A lift motor and its controller hang under this piece inside a wing pod. Datum: the rotor's axis, with y toward the wing, mm.

Two 4 mm plywood ribs run along the pod, with inner faces at x = ±23, and carry the piece. They reach from y = -60 past y = 105, and stand 4 degrees off the rotor's axis. Below the piece they are cut away from y = -39.5 to 39.5 to clear the motor. The motor is 88 across and takes four M4 screws from above on a 36 circle, square to the pod. The controller, 30 x 54, sits at y = 75. It hangs by two M3 screws from below at (18, 55) and (-18, 95). Two plugs of 20 x 8 must reach its top from above, at y = 71 and 87. From the first, three 3 mm leads run above the piece and come down to the motor at y = 33.

Full thrust is 150 N upward with 6 N m of torque. Motor and controller give off heat, and rain can splash in from below. Quantity: 240 a year for the four pods.

Heat and tapped holes decide for metal over wood. The piece is laser cut from 4 mm 6061-T6, anodised against the wet. It is 45.5 wide, to slip between the ribs, and runs from y = -54 to 102.

Thrust goes into the ribs through tabs 10 mm long, which pass into slots. Two pairs stand either side of the motor, at y = -47 and 50, and a third at 84 steadies the controller. Over the tabs it is 53 wide, just short of the ribs' outer faces.

Beside the lightening windows at y = ±31 only 17.5 mm of width remains. There the bending is at most 73 N x 30 mm on 47 mm3, or 47 MPa, far below yield.

A 24 x 42 window passes both plugs, and the lightening window at y = 31 passes the motor's leads. The controller's M3 threads are tapped in the plate, so no loose nuts are needed above it.

The part in FreeCAD (millimetres):

```python
"""Motor plate. The motor and its controller hang under it, in the rotor's inflow."""

import math
import FreeCAD as App
import Part
from FreeCAD import Vector

POD_RIB = 4
POD_RIB_X = 25  # either side of the pod's middle
MOTOR_CIRCLE = 36
MOTOR_PLATE, MOTOR_PLATE_ENDS, MOTOR_TABS, MOTOR_TAB = 4, (-54, 102), (-47, 50, 84), 10
ESC = (30, 54, 17)
ESC_Y = 75
ESC_LUGS = [(-18, -20), (18, 20)]


def grid(pitch, y=0):
    return [(i * pitch[0] / 2, y + j * pitch[1] / 2) for j in (-1, 1) for i in (-1, 1)]


def bolt_circle(diameter):
    return grid((diameter / math.sqrt(2),) * 2)


def block(width, length, y):
    return Part.makeBox(width, length, MOTOR_PLATE, Vector(-width / 2, y - length / 2, 0))


def rounded_block(width, length, radius, y):
    box = block(width, length, y)
    upright = [e for e in box.Edges if abs(e.Vertexes[0].Z - e.Vertexes[1].Z) > MOTOR_PLATE / 2]
    return box.makeFillet(radius, upright)


def hole(radius, x=0, y=0):
    return Part.makeCylinder(radius, MOTOR_PLATE, Vector(x, y, 0))


POD_GAP = 2 * POD_RIB_X - POD_RIB
ESC_SCREWS = [(-x, ESC_Y + y) for x, y in ESC_LUGS]

plate = rounded_block(
    POD_GAP - 0.5, MOTOR_PLATE_ENDS[1] - MOTOR_PLATE_ENDS[0], 1.5, sum(MOTOR_PLATE_ENDS) / 2
)
tabs = [block(POD_GAP + 2 * POD_RIB - 1, MOTOR_TAB, y) for y in MOTOR_TABS]
plate = plate.multiFuse(tabs).removeSplitter()

cuts = [hole(11)]
cuts += [hole(2.25, x, y) for x, y in bolt_circle(MOTOR_CIRCLE)]
cuts += [rounded_block(28, 22, 6, y) for y in (-31, 31)]
cuts.append(rounded_block(ESC[0] - 6, ESC[1] - 12, 6, ESC_Y))
cuts += [hole(1.5, x, y) for x, y in ESC_SCREWS]
plate = plate.cut(Part.makeCompound(cuts))

result = plate
Part.show(result)
```
